Design the bottom of a welded 21 litre water tank for a mobile robot; it is also how the tank is held down.

Measure from the front right corner of the tank's footprint, x to the left, y to the rear. The walls are 2 mm stainless steel. They stand on your part and measure 162 mm in x by 310 mm in y outside. Underneath is a flat steel shelf that supports nearly the whole footprint. It ends at y 335, and behind the tank only its part up to x 127 remains.

The shelf has M6 nuts at x 54 and x 112, both at y 323. They are reached from behind only. A drain hose leaves the rear wall low down and needs the strip from x 69 to x 99 free behind the tank.

The water weighs 210 N, and the robot brakes at about 2 m/s². Detergent is possible. 300 a year.

The shelf carries the water, so the plate needs no stiffness of its own. I match the walls: 2 mm stainless 304, laser cut flat, welded to them all round and passivated afterwards.

The rectangle is 162 × 310 mm, flush with the walls' outside, so the seam can be reached from outside.

Two ears reach out at the rear, where the nuts are. Each is 24 mm wide, with a 6.6 mm hole at x 54 or 112. A single wide flange would be simpler, but it would block the drain hose. The ears leave x 66 to 100 open, just more than the hose needs. They end at y 334, still on the shelf.

No screws are needed at the front. Braking pushes the water with 21 × 2 = 42 N at about 217 mm height, or 9 Nm. The water's own weight holds the tank down with 210 N × 155 mm = 33 Nm about its front edge.

The model, in FreeCAD:

```python
"""Clean tank floor.

Drawn in the robot's coordinates: the brief's front right corner lies at x 28, y -145, and the plate's underside at z 345.
"""

import FreeCAD as App
import Part
from FreeCAD import Vector

TANK_T = 2
SHELF_Z = 345
TANK_Y = (-145, 165)
CLEAN = (28, 190)  # x from, x to


def oblong(size, radius, at):
    """Rectangles with round corners."""
    shapes = []
    for x, y in at:
        corner = Vector(x - size[0] / 2, y - size[1] / 2, SHELF_Z)
        box = Part.makeBox(size[0], size[1], TANK_T, corner)
        upright = [e for e in box.Edges if e.BoundBox.ZLength > TANK_T / 2]
        shapes.append(box.makeFillet(radius, upright))
    return shapes


TANK_FEET = [(82, TANK_Y[1] + 13), (140, TANK_Y[1] + 13)]

(x0, x1), (y0, y1) = CLEAN, TANK_Y
plate = Part.makeBox(x1 - x0, y1 - y0, TANK_T, Vector(x0, y0, SHELF_Z))
plate = plate.multiFuse(oblong((24, 40), 4, [(x, y - 9) for x, y in TANK_FEET])).removeSplitter()
for x, y in TANK_FEET:
    plate = plate.cut(Part.makeCylinder(6.6 / 2, TANK_T + 2, Vector(x, y, SHELF_Z - 1)))

result = plate
Part.show(result)
```
